- Carries an air cylinder's push and pull into a vacuum valve, through a bellows.
- Datum: the lower pin's axis, valve shut. Heights are upwards; the stroke is 25 mm up.
- Lower pin: 5.96 mm, with 11.5 mm between head and clip. It carries a link 5 mm thick with a 6.5 mm end radius, which leans up to 10°.
- A 20 mm hole surrounds the stem up to 18 mm; above it the space is 35 mm wide.
- The 316L bellows, 33 mm outside and 17 mm inside, starts at 20.75 mm and needs a gas-tight end.
- Guide bush: 12 mm bore, from 47.75 to 61.75 mm.
- Piston rod: a 12 mm socket, 15 mm deep, from 66.75 mm. A 5.96 mm cross pin at 73.25 mm lies parallel to the lower one.
- Gate jammed at 7 bar: 3,520 N along the stem and 610 N sideways at the lower pin, then 38.6 mm below the bush.
- 200 °C bake; 300 a year.

Stem, bellows disc and fork are turned as one piece of 316L, so the only joint that must hold vacuum is the weld to the bellows.

The disc is 33 mm across and 2 mm thick. Its underside stays 0.7 mm above the narrow hole. Below it the fork is 16 mm in diameter and clears that hole by 2 mm.

A 5.4 mm slot takes the 5 mm link and runs 8 mm above the pin, 1.5 mm beyond the link's end. Flats bring the fork to 11.4 mm, to suit the pin's clip. The two 3 mm cheeks bear 3,520/(2 × 3 × 6) = 98 MPa.

The shank is 11.92 mm, for running play in the bush. In a jam, 610 N × 38.6 mm on 166 mm³ gives 142 MPa, and the thrust adds 32 MPa. The total of 174 MPa is near the roughly 200 MPa yield of 316L bar, and an 11 mm shank would pass it.

The tip ends 1.5 mm short of the socket's floor, so the cross pin carries the thrust.

The model, in CadQuery:

```python
"""Stem."""

from math import acos, asin, cos, radians, sin, sqrt
import cadquery as cq

STEM_X = -30
PIVOT = cq.Vector(-46, 273)
LEVER_L = 89
LOWER_L = 50
STEM_LINK_L = 22
CRANK = cq.Vector(15.8, 12)
OVER_CENTRE = 3
LINK_T = 5
LEVER_T = 3
LINK_R = 6.5
PIN_D = 6
SIDE_PLAY = 0.2
LEVER_Y = LINK_T / 2 + SIDE_PLAY + LEVER_T
SPAN = sqrt(LEVER_L**2 + LOWER_L**2 + 2 * LEVER_L * LOWER_L * cos(radians(OVER_CENTRE)))
LEVER_A = -(acos(-PIVOT.x / SPAN) + asin(LOWER_L * sin(radians(OVER_CENTRE)) / SPAN))
CRANK_PIN = PIVOT + cq.Vector(
    CRANK.x * cos(LEVER_A) - CRANK.y * sin(LEVER_A),
    CRANK.x * sin(LEVER_A) + CRANK.y * cos(LEVER_A),
)
STEM_LINK_A = acos((STEM_X - CRANK_PIN.x) / STEM_LINK_L)
STEM_PIN = CRANK_PIN + cq.Vector(cos(STEM_LINK_A), sin(STEM_LINK_A)) * STEM_LINK_L
STEM_D = 12
FORK_D = 16
FORK_SLOT = 8
FORK_FLAT = 6.5
DISC_T = 2
BELLOWS_OD = 33
BELLOWS_L = 36
BELLOWS_Z = 304.5
CAP_T = 5
CAP_Z = BELLOWS_Z + BELLOWS_L
STRIKER_Z = CAP_Z + CAP_T + 3
STRIP_T = 2
COUPLING_UP = 6.5
STEM_END = 7
ROD_Z = STRIKER_Z + STRIP_T
STEM_EYE = ROD_Z + COUPLING_UP - STEM_PIN.y


def disc(d, z0, z1):
    return cq.Workplane("XY", origin=(0, 0, z0)).circle(d / 2).extrude(z1 - z0)


def block(x0, x1, y0, y1, z0, z1):
    return cq.Workplane("XY", origin=(x0, y0, z0)).box(x1 - x0, y1 - y0, z1 - z0, centered=False)


tip, disc_top = STEM_EYE + STEM_END, BELLOWS_Z - STEM_PIN.y
stem = (
    disc(FORK_D, -LINK_R, disc_top)
    .union(disc(BELLOWS_OD, disc_top - DISC_T, disc_top))
    .union(disc(STEM_D - 0.08, disc_top, tip).faces(">Z").edges().chamfer(1))
    .cut(block(-FORK_D, FORK_D, LEVER_T - LEVER_Y, LEVER_Y - LEVER_T, -LINK_R, FORK_SLOT))
)
for y in (LEVER_Y, -LEVER_Y - FORK_D):
    stem = stem.cut(block(-FORK_D, FORK_D, y, y + FORK_D, -LINK_R, FORK_FLAT))

pins = (
    cq.Workplane("XZ")
    .pushPoints([(0, 0), (0, STEM_EYE)])
    .circle(PIN_D / 2)
    .extrude(STEM_D / 2, both=True)
)

result = stem.cut(pins)
```
